The flexing gear of a strain wave reducer, ratio 50, bent oval inside a fixed ring gear. z = 0 is its open rim.
- Ring gear: 102 teeth, two more than here, tips on 43.72 mm, roots on 44.76, from z = -0.5 to 9.5. Its gaps are cut to suit this part's teeth.
- An oval ball bearing, 41.7 mm mean diameter and 6.2 wide, centred at z = 3.6, bends the rim 0.32 mm out and in. It enters from the rim, 42.36 mm across its long axis, its edges chamfered 0.4 mm.
- Room outside: 46 mm diameter behind the ring's teeth, 43.3 from z = 19.
- Output ring at z = 24.5: six M5 screws on 19 mm from 30°, three 2.5 mm pins on 15 mm from 60°, a 10 mm bore.
- Clamp plate inside, under the screws' heads, against the floor at z = 21.5: 29 mm across, 2 thick, its edge rounded 1 mm toward the floor. Its 9.99 mm spigot passes through this part into the output ring's bore and centres both.
- 34 N m at starts, 70 N m rarely; 2.4 thousand million bends.
- 3,000 a year. The shop hardens only before grinding and cannot grind teeth.

So many bends call for thin steel, and torque sets how thin. Wall and diaphragm are 0.2 mm. Where the boss's 1 mm blend ends, at 14.5 mm radius, 34 N m makes 129 MPa of shear. Under the teeth 0.4 mm remains, which the wave bends by about 90 MPa before the notches count. The tooth roots are still the weak spot and need a life test.

The teeth cannot be ground, so the bar is 42CrMo4 bought at 38 HRC. It is bored and ground thick, turned thin over a plug, drilled, hobbed with a round-tipped module 0.4 hob, and polished.

The bent cup flares, so the flanks taper 0.3° from their thickest plane at z = 8, and the tips fall 0.25 mm behind the balls. A lead-in at the mouth catches the oval bearing. The boss, 27 mm across and 3 thick, gives screws and pins solid metal.

The model, in FreeCAD:

```python
"""Flexspline. Drawn round, as it is cut; the wave generator bends its rim into mesh."""

import FreeCAD as App
import Part
from FreeCAD import Vector
from math import atan, cos, hypot, radians, sin, tan

SMALL_EDGE = 0.3
HOLE_EDGE = 0.15  # countersink where none is given; the pins' holes take SMALL_EDGE
SLIP = 0.01  # play of the bearing in the cup, added to the bore
CLEARANCE = {3: 3.4, 4: 4.5, 5: 5.5}
RATIO = 50
CUP_TEETH = 2 * RATIO
MODULE = 0.4
HOB_TIP_R = 0.08
CUP_PITCH_R = MODULE * CUP_TEETH / 2
CUP_TIP_D, CUP_ROOT_D = 43.8, 42.5
OUTPUT_BORE = 10  # size 17 output pilot, 10 H7
CUP_SCREW_PCD, CUP_SCREW_N, CUP_SCREW_D, CUP_SCREW_ANGLE = 19, 6, 5, 30
DOWEL_PCD, DOWEL_N, DOWEL_D, DOWEL_ANGLE = 15, 3, 2.5, 60
FLEX_D = 41.7
CUP_BORE, CUP_L, CUP_CORNER = FLEX_D + SLIP, 24.5, 1.2
CUP_WALL = 0.2  # wall and diaphragm; the wave bends the diaphragm by 160 MPa at the boss, under half of what the steel endures
MOUTH_D, MOUTH_L = CUP_BORE + 2 * SMALL_EDGE, 0.5  # with the bearing's own edge this lead-in catches the oval 0.37 off centre
CUP_TEETH_W, CUP_TEETH_RUNOUT = 8.5, 2
CUP_TEETH_END = CUP_TEETH_W + CUP_TEETH_RUNOUT
LEAD_ANGLE, CROWN_Z = 0.3, 8  # the bent cup flares, so both flanks of each tooth fall away on this slope from its thickest plane
TIP_LAND_W, TIP_DROP = 3.6, 0.25  # behind the balls the wave is lower, and the tips fall away this much
BOSS_D, BOSS_T, BOSS_BLEND = 27, 3, 1
CUP_FLOOR = CUP_L - BOSS_T
ORIGIN, AXIS = Vector(0, 0, 0), Vector(0, 0, 1)


def half_section(*corners):
    """The half section of a turned piece through corners (diameter, z)."""
    points = [Vector(d / 2, 0, z) for d, z in corners]
    return Part.Face(Part.makePolygon(points + points[:1]))


def rims(part, *places):
    """The circular edges about the axis at places (diameter, z)."""
    circles = [e for e in part.Edges if isinstance(e.Curve, Part.Circle)]
    return [e for e in circles
            if any(abs(e.Curve.Radius - d / 2) < 1e-4 and (e.Curve.Center - Vector(0, 0, z)).Length < 1e-4 for d, z in places)]


def polar(r, angle):
    return r * cos(angle), r * sin(angle)


def hobbed(slope):
    """Radius, and angle from the gap's middle, of the point that the hob's round tip cuts where its edge has that slope."""
    a = radians(slope)
    r = CUP_ROOT_D / 2 + HOB_TIP_R * (1 - sin(a))
    aside = (r - CUP_PITCH_R) / tan(a)
    return hypot(r, aside), (aside + HOB_TIP_R * cos(a)) / CUP_PITCH_R - atan(aside / r)


def lead_turn(z):
    """The angle by which the taper has widened a gap of the cup on each side at that height."""
    return abs(CROWN_Z - z) * tan(radians(LEAD_ANGLE)) / CUP_PITCH_R


def cup_gap(z):
    """The section at that height of the gap on +X between the cup's teeth."""
    flank = [polar(r, angle + lead_turn(z)) for r, angle in map(hobbed, (55, 40, 30, 25, 21, 18, 16, 13))]
    other = [(x, -y) for x, y in flank]
    points = [Vector(x, y, z) for x, y in [*reversed(other), (CUP_ROOT_D / 2, 0), *flank]]
    curve = Part.BSplineCurve()
    curve.interpolate(points)
    return Part.Wire([curve.toShape(), Part.LineSegment(points[-1], points[0]).toShape()])


def sunk_hole(d, depth, edge=HOLE_EDGE):
    """The cutter of a hole down from the origin, with a 90 degree countersink."""
    r = d / 2 + edge
    hole = Part.makeCylinder(d / 2, depth, Vector(0, 0, -depth))
    return hole.fuse(Part.makeCone(0, r, r, Vector(0, 0, -r)))


def ring(shape, n, start=0):
    """n copies of shape, evenly spaced about the axis."""
    return [shape.rotated(ORIGIN, AXIS, start + i * 360 / n) for i in range(n)]


wall_d, back = CUP_BORE + 2 * CUP_WALL, CUP_FLOOR + CUP_WALL
sections = [cup_gap(z) for z in (0, CROWN_Z, CUP_TEETH_END)]
gap = Part.makeLoft(sections, True, True)

cup = half_section(
    (CUP_BORE, MOUTH_L), (MOUTH_D, 0), (CUP_TIP_D, 0), (CUP_TIP_D, TIP_LAND_W), (CUP_TIP_D - 2 * TIP_DROP, CUP_TEETH_W), (wall_d, CUP_TEETH_END),
    (wall_d, back), (BOSS_D, back), (BOSS_D, CUP_L), (OUTPUT_BORE, CUP_L), (OUTPUT_BORE, CUP_FLOOR), (CUP_BORE, CUP_FLOOR)).revolve(ORIGIN, AXIS, 360)
cup = cup.makeFillet(CUP_CORNER, rims(cup, (CUP_BORE, CUP_FLOOR)))
cup = cup.makeFillet(CUP_CORNER + CUP_WALL, rims(cup, (wall_d, back)))
cup = cup.makeFillet(BOSS_BLEND, rims(cup, (BOSS_D, back)))
cup = cup.makeChamfer(SMALL_EDGE, rims(cup, (CUP_TIP_D, 0), (BOSS_D, CUP_L), (OUTPUT_BORE, CUP_FLOOR)))

screw_hole = Part.makeCylinder(CLEARANCE[CUP_SCREW_D] / 2, BOSS_T, Vector(CUP_SCREW_PCD / 2, 0, CUP_FLOOR))
dowel_hole = sunk_hole(DOWEL_D, BOSS_T, SMALL_EDGE).translated(Vector(DOWEL_PCD / 2, 0, CUP_L))
cup = cup.cut(ring(screw_hole, CUP_SCREW_N, CUP_SCREW_ANGLE) + ring(dowel_hole, DOWEL_N, DOWEL_ANGLE))
cup = cup.cut(ring(gap, CUP_TEETH))

result = cup
Part.show(result)
```
